- Fin block of a frost-free refrigerator's cooling coil. Air rises through it; frost forms on it and is melted off about daily.
- Datum: the lowest tube run and the room's back wall.
- The coil is 8 mm aluminium tube, bent beforehand: four level runs 33 mm apart, 40 mm from the wall, straight over 400 mm. It is to be joined for good heat flow.
- A rod heater of 8 mm has runs 18.5 and 42.5 mm below the datum, 25 mm from the wall. It is fitted after the coil is joined.
- Room: 50 mm deep, from 59 mm below the datum to 140 above.
- Meltwater must fall into a trough open from 2 to 46 mm from the wall.
- 120,000 blocks a year.

A bent coil can't be threaded through closed holes, so every fin has notches open to the front, and the finished coil is pushed in. Fins are stamped from 0.2 mm aluminium brazing sheet, whose coating joins them to the tube in a furnace.

There are 50 fins of 48 × 170 mm at 8 mm pitch. The wide pitch leaves 7.8 mm for frost before the air is choked, and the block still has about 0.7 m² of surface. Flanges folded from the rear edge, and two short ones in front, set the pitch.

The tube notches are 8.06 mm wide. Those for the heater are 7.96 mm with a 7.2 mm mouth, so the rod snaps in later and stays. They reach the middle of the fin's depth.

The lower corners are cut off by 6 mm. The bottom edge then lies 7 to 43 mm from the wall, and drops land in the trough; a square fin would drip past it.

The model, in FreeCAD:

```python
"""Evaporator fins.

The origin is the first fin's lower front corner, before it is cut off. x runs back to the wall at x = 49,
y runs up, with the lowest tube run at y = 54.5, and z runs along the tubes.
Constants in _Y count from the wall, those in _Z from a level 109.5 mm below the lowest tube run.
"""

import math

import FreeCAD as App
import Part
from FreeCAD import Vector

FIN_T = 0.2
EVAPORATOR = (50, 8, 48, 170)
PASS = 33
COIL_Y = -40
HEATER_Y = -25
HEATER_Z = (67, 91)
COOLER_D = 50
FINS_Z = 55


def stack(kind):
    """The length of a block of fins."""
    return (kind[0] - 1) * kind[1] + FIN_T


COIL_Z = [HEATER_Z[1] + 18.5 + PASS * k for k in range(4)]


def make_slab(x, y, width):
    """A flat plate."""
    return Part.makeBox(FIN_T, width, stack(EVAPORATOR), Vector(x, y, 0))


def notches(places, d, mouth):
    """Seats for tubes, open toward x = 0."""
    cuts = []
    reach = math.sqrt((d / 2) ** 2 - (mouth / 2) ** 2)
    for x, z in places:
        start = Vector(x - reach, z - mouth / 2, 0)
        end = Vector(x - reach, z + mouth / 2, 0)
        seat = Part.Arc(start, Vector(x + d / 2, z, 0), end).toShape()
        sides = Part.makePolygon([end, Vector(-1, z + mouth / 2, 0), Vector(-1, z - mouth / 2, 0), start])
        outline = Part.Wire([seat] + sides.Edges)
        cuts.append(Part.Face(outline).extrude(Vector(0, 0, FIN_T)))
    return cuts


FINS_Y = -(COOLER_D + EVAPORATOR[2]) / 2


def make_fin(kind):
    """The tubes are furnace-brazed into their notches; the heater is pushed in later, through narrower mouths."""
    wide, high = kind[2:]
    corner = 6  # meltwater runs in to drip over the trough
    outline = Part.makePolygon([
        Vector(corner, 0, 0),
        Vector(wide - corner, 0, 0),
        Vector(wide, corner, 0),
        Vector(wide, high, 0),
        Vector(0, high, 0),
        Vector(0, corner, 0),
        Vector(corner, 0, 0),
    ])
    blank = Part.Face(outline).extrude(Vector(0, 0, FIN_T))
    return blank.cut(
        notches([(COIL_Y - FINS_Y, z - FINS_Z) for z in COIL_Z], 8.06, 8.06)
        + notches([(HEATER_Y - FINS_Y, z - FINS_Z) for z in HEATER_Z], 7.96, 7.2)
    )


count, pitch, wide, high = EVAPORATOR

fin = make_fin(EVAPORATOR).Solids[0]
fins = [fin.translated(Vector(0, 0, k * pitch)) for k in range(count)]

slabs = [make_slab(0, z - FINS_Z + 6.5, PASS - 13) for z in COIL_Z[::2]]
result = make_slab(wide - FIN_T, 10, high - 12).multiFuse(fins + slabs).removeSplitter()

Part.show(result)
```
